The front rod carries an air cylinder's force to the load. All distances are from its tip.

- The load's coupling needs a male M16 × 1.5 rod end, 32 mm long.
- With the rod retracted, the cap's boss begins at 42 mm. Behind it are a polyurethane wiper seal and a PTFE-lined bush for a 20 mm rod, at up to 800 mm/s.
- The piston bears against the rod's inner end, at 188.5 mm.
- Out of the piston comes the rear rod: a 13.97 mm pilot for 7.5 mm, then an M12 × 1.25 stud 18 mm long. The joint is tightened to 25 N m, and this rod must be held from outside the cylinder without marking its running surface.
- Push 1,649 N; pull up to 2.7 kN when a blow ends the stroke. The joint's preload is 10.4 kN.
- 10,000 a year.

A seal and bush running at 800 mm/s want a hard, smooth surface. I turn the rod from C45, grind it to 19.93 mm and add 20 µm of hard chrome, which brings it to 19.97.

The inner end has a 14 mm pilot bore, 8 deep, that keeps the two rods in line. The M12 thread below it takes about 14.5 mm of the stud, 1.2 diameters. Thread and pilot bore stay free of chrome.

For holding, there are four flats 17 mm across just behind the M16 thread. They run out on a ramp that ends 40.6 mm from the tip, so they stay outside the boss even when retracted, and the ramp lets the seal slide on uncut. A 1.5 mm cone at the front does the same.

The working load hardly matters: 2.7 kN on the 150 mm² of the M16 thread's relief is 18 MPa. The joint's 10.4 kN on the inner end's 105 mm² makes 99 MPa, well below yield.

The part in FreeCAD (millimetres):

```python
"""Front rod. z = 0 is its tip."""

import math
import FreeCAD as App
import Part
from FreeCAD import Vector

STROKE = 100
OUT = 10
LEAD_ANGLE, RAMP_ANGLE = 20, 30  # long and short lead-ins for seals and bushes
EDGE = 0.5  # broken edges and lead-in chamfers
CAP_T = 27.5
SPIGOT_L = 8
NOSE_L = 2.5
GASKET_H = 3.5
PISTON_W = 20
WEB = 30  # between the rods' shoulders
ROD_D = 20
ROD_PLAY = 0.07  # ground this much under size: f7 once it is chromed
ROD_LEAD = 1.5  # lead-in for the rod seal
END_M = 16
END_L = 32
END_EDGE = 1.2
RELIEF_D, RELIEF_W = 13.8, 2.5
TIP_OUT = 57  # tip to cap, retracted
FLATS_AF, FLATS_L = 17, 6
PILOT_D = 14
PILOT_L = 8
STUD_M = 12
STUD_DRILL, STUD_TAP_DEPTH, STUD_DRILL_DEPTH = 10.8, 29, 33  # in the front rod
DRILL_POINT = 140
BARREL_L = STROKE + PISTON_W + 2 * (SPIGOT_L - NOSE_L + GASKET_H)
BODY_L = BARREL_L + 2 * CAP_T
SPIGOT_END = CAP_T + SPIGOT_L
NOSE_AT = SPIGOT_END - NOSE_L
PISTON_X = BODY_L - NOSE_AT - GASKET_H - PISTON_W / 2 - OUT
TIP_X = -TIP_OUT - OUT
FRONT_ROD_L = PISTON_X - WEB / 2 - TIP_X


def slope(length, angle=LEAD_ANGLE):
    """What a cone of that half angle gains in diameter over a length."""
    return 2 * length * math.tan(math.radians(angle))


def half_section(*corners):
    """A face to revolve about z, from corners given as (diameter, z)."""
    points = [Vector(d / 2, 0, z) for d, z in corners]
    return Part.Face(Part.makePolygon(points + points[:1]))


d = ROD_D - ROD_PLAY
rod = half_section(
    (0, 0),
    (END_M - 2 * END_EDGE, 0),
    (END_M, END_EDGE),
    (END_M, END_L - RELIEF_W),
    (RELIEF_D, END_L - RELIEF_W),
    (RELIEF_D, END_L),
    (d - slope(ROD_LEAD), END_L),
    (d, END_L + ROD_LEAD),
    (d, FRONT_ROD_L - EDGE),
    (d - 2 * EDGE, FRONT_ROD_L),
    # takes the rear rod's pilot and stud
    (PILOT_D + 2 * EDGE, FRONT_ROD_L),
    (PILOT_D, FRONT_ROD_L - EDGE),
    (PILOT_D, FRONT_ROD_L - PILOT_L),
    (STUD_M, FRONT_ROD_L - PILOT_L),
    (STUD_M, FRONT_ROD_L - STUD_TAP_DEPTH),
    (STUD_DRILL, FRONT_ROD_L - STUD_TAP_DEPTH),
    (STUD_DRILL, FRONT_ROD_L - STUD_DRILL_DEPTH),
    (0, FRONT_ROD_L - STUD_DRILL_DEPTH - STUD_DRILL / slope(1, DRILL_POINT / 2)),
).revolve(Vector(0, 0, 0), Vector(0, 0, 1), 360)

ramp = (ROD_D - FLATS_AF) / slope(1, RAMP_ANGLE)
flat = half_section((FLATS_AF, END_L), (ROD_D, END_L), (ROD_D, END_L + FLATS_L + ramp), (FLATS_AF, END_L + FLATS_L))
flat = flat.translated(Vector(0, -ROD_D / 2, 0)).extrude(Vector(0, ROD_D, 0))
for angle in (0, 90, 180, 270):  # four spanner flats; they run out on a ramp, so that the rod seal goes on uncut
    rod = rod.cut(flat.rotated(Vector(0, 0, 0), Vector(0, 0, 1), angle))

result = rod
Part.show(result)
```
